Under each corner of a welded platform frame we need a flat seat for a bolted-on joint block. Two legs hang on that block, each pulling or pushing with up to 49.5 kN.

The block's 25.4 mm plate has eight M16 clearance holes. Call its outer row zero: three holes there, at 0 and 230 mm each side of the middle. The other five are 343 mm inboard, at 0, 115 and 230 mm each side. Two 16 mm dowels stand in the outer row, 120 mm each side. The frame's skin above is 6.35 mm thick, with 18 mm holes in line with all of these. The frame's 646 mm edge is 27 mm beyond the outer row; the legs pull 18 mm inboard.

All three seats must end up in one plane, though welding moves them by up to 3 mm. The joint blocks must be replaceable from below. 30 a year.

The 6.35 mm skin is too thin to hold M16 threads, so the seat is a thick S355 plate welded to it. Two legs at peak pull with at most 99 kN, only 18 mm from the outer row, so its three bolts take nearly all of it, about 31 kN each.

The plate is laser cut from 25.4 mm stock, 400 x 500 mm, with pilot holes. It is finished only once the frame is welded and stress relieved. Facing all three pads in one plane takes them to 21 mm; the 4.4 mm of stock covers the 3 mm of distortion. Tapping and reaming come after that, so the holes are true to the faced plane.

At 21 mm the thread is 1.3 times the bolt's diameter. The holes go right through, and the skin's openings give the taps room to run out. The outer edge stops 22 mm beyond the bolt row, 5 mm inside the frame's edge, which leaves a ledge for the weld.

CAD program (CadQuery, mm):

```python
"""Corner pad. x points outward from where the legs pull, so the outer row lies at x = 18; z = 0 is the faced seat, which looks down, and the skin lies on z = 21."""

import cadquery as cq

FACED = 21


def grid(xs, ys):
    return [(x, y) for x in xs for y in ys]


DOWEL_D = 16
CORNER_X = -155
CORNER_L = 390
CORNER_PAD_W, PAD_MARGIN = 500, 10
CORNER_BOLTS = grid((18,), (-230, 0, 230)) + grid((-325,), (-230, -115, 0, 115, 230))
CORNER_DOWELS = grid((18,), (-120, 120))

pad = (
    cq.Workplane("XY")
    .center(CORNER_X - PAD_MARGIN / 2, 0)
    .rect(CORNER_L + PAD_MARGIN, CORNER_PAD_W)
    .extrude(FACED)
    .edges("|Z")
    .fillet(6)
)
top = cq.Workplane("XY", origin=(0, 0, FACED))
pad = pad.cut(top.pushPoints(CORNER_BOLTS).circle(16 / 2).extrude(-FACED))  # M16
pad = pad.cut(top.pushPoints(CORNER_DOWELS).circle(DOWEL_D / 2).extrude(-FACED))

result = pad
```
